We need the hinge pin for the knuckle of a printed prosthetic finger.

The finger's nylon fork is 17.6 mm wide over its flat sides, with two cheeks 2.5 mm thick. Between them turns the hand's nylon tongue, 12 mm wide, with 0.3 mm of play on each side. Both will be reamed to suit your pin, but the tongue's hub is only 7.5 mm across and needs at least 2 mm of wall. The pin should stay fast in the fork and let the tongue turn through 90 degrees.

Tendon and grip together load it with up to 120 N across its axis. Neighbouring fingers and the wearer's skin pass close by, so nothing may stand out at either side. For repair it must be possible to drive the pin out from either end. It is rinsed and never oiled.

A head would stand out, and would also stop the pin being driven out from both ends, so this is a plain headless pin. At 17.4 mm it ends 0.1 mm inside each flank of the fork.

The hub allows about 3.5 mm; I take 3 mm. Half of 120 N on each cheek, 7.55 mm from the middle, bends the pin with 60 × (7.55 - 3) = 273 N mm, or about 103 MPa. The cheeks see 60 / (3 × 2.5) = 8 MPa, which nylon bears.

It is turned from 316 bar of its own diameter, so the drawn surface serves as the running face, and is then blackened. It needs no oil against rust. The fork is reamed slightly under 3 mm to grip, the tongue slightly over. Both ends have a 0.3 mm chamfer to find the bores. The end that goes in last gets a straight knurl, since a plain press fit in nylon loosens with creep. For repair, strike the plain end, so that the knurl leaves the way it came. Struck at the knurled end the pin comes out too, but the knurl can score the tongue's bore and cuts into that of the far cheek, which then grips less.

The model, in OpenSCAD:

```openscad
// Knuckle pin. Pressed into nylon; the end at z = 0 goes in last, and gets a
// straight knurl against creep, 2.2 mm long, which is rolled on the lathe and
// not drawn.

$fn = 96;

PIN_D = 3;
KNUCKLE_PIN_L = 17.4;

// A solid of revolution about Z from its outline (radius, z).
module turned(outline) {
    rotate_extrude()
        polygon(outline);
}

diameter = PIN_D;
length = KNUCKLE_PIN_L;

r = diameter / 2;

turned([
    [0, 0],
    [0.8 * r, 0],
    [r, 0.2 * r],
    [r, length - 0.2 * r],
    [0.8 * r, length],
    [0, length]
]);
```
